The gears that tilt a drone's camera have backlash, and a spring must keep them pressed to one side by turning the camera downward. It needs at least 1.5 N mm at every angle from level to 60 degrees down, but no more than 4.5 N mm, or the servo runs short. Take the tilt axis as datum, with x right, y forward and z up, in mm. The left trunnion is 5 across with a 3 bore; beyond x = -16.2 only its front half continues, to x = -18, offering a flat edge at y = 0. The housing leaves x -15.4 to -19.3 free, and has a rib from x -15.4 to -16.55 with its top at z -3.2, 6 to 7 behind the axis. 60,000 a year.

A coil round the trunnion uses room that is already there. Stainless spring wire needs no plating and is wound and bent in one pass.

The wire is 0.35 mm thick and makes about 3.5 turns of 6 mm mean diameter. That leaves 0.3 mm all round the trunnion when it is wound up at level. At a pitch of 0.38 mm the turns clear each other, and the coil is under 2 mm long.

With 68 mm of working wire, the stiffness is 133 N mm² / 68 mm = 1.95 N mm per radian. Wound up by 115 degrees at level, it gives 3.9 N mm. At 60 degrees down, 55 degrees remain and give 1.9 N mm. Both lie within the limits.

One end is a straight leg 7.5 mm long, which rests on the rib and overhangs it slightly. The other turns inward as a short hook that bears on the half trunnion's edge, so neither end needs a hole or a fastener.

The part in CadQuery (millimetres):

```python
"""Tilt spring."""

import math
import cadquery as cq

COIL_WIRE = 0.35
COIL_R = 3
COIL_PITCH = 0.38
COIL_ANGLE = 1253
COIL_X = -15.75
COIL_LEG = 7.5
HOOK_R = 0.5
HOOK_L = 0.8


def polar(r, angle):
    return (r * math.cos(math.radians(angle)), r * math.sin(math.radians(angle)))


def coil_path():
    """The tilt spring's wire, from the tip of its leg to the tip of its hook; origin on the tilt axis.

    Drawn as fitted, wound up with the camera level. Left free, it turns back by 115 degrees and opens to 6.6 mm mean diameter.
    """
    point = lambda a: cq.Vector(COIL_X - COIL_PITCH * a / 360, *polar(COIL_R, a - 90))
    way = lambda a: cq.Vector(0, *polar(1, a))
    quarters = round(COIL_ANGLE / 90)
    coil = [cq.Edge.makeThreePointArc(*(point(COIL_ANGLE * (k + u) / quarters) for u in (0, 0.5, 1))) for k in range(quarters)]
    inward = way(COIL_ANGLE + 90)
    corner = point(COIL_ANGLE) + (way(COIL_ANGLE) + inward) * HOOK_R
    return [
        cq.Edge.makeLine(point(0) - way(0) * COIL_LEG, point(0)),
        *coil,
        cq.Edge.makeTangentArc(point(COIL_ANGLE), way(COIL_ANGLE), corner),
        cq.Edge.makeLine(corner, corner + inward * HOOK_L),
    ]


def make_tilt_spring():
    edges = coil_path()
    path = cq.Wire.assembleEdges(edges)
    return (
        cq.Workplane(cq.Plane(edges[0].startPoint(), xDir=(1, 0, 0), normal=(0, 1, 0)))
        .circle(COIL_WIRE / 2)
        .sweep(path, transition="transformed")
    )


result = make_tilt_spring()
```
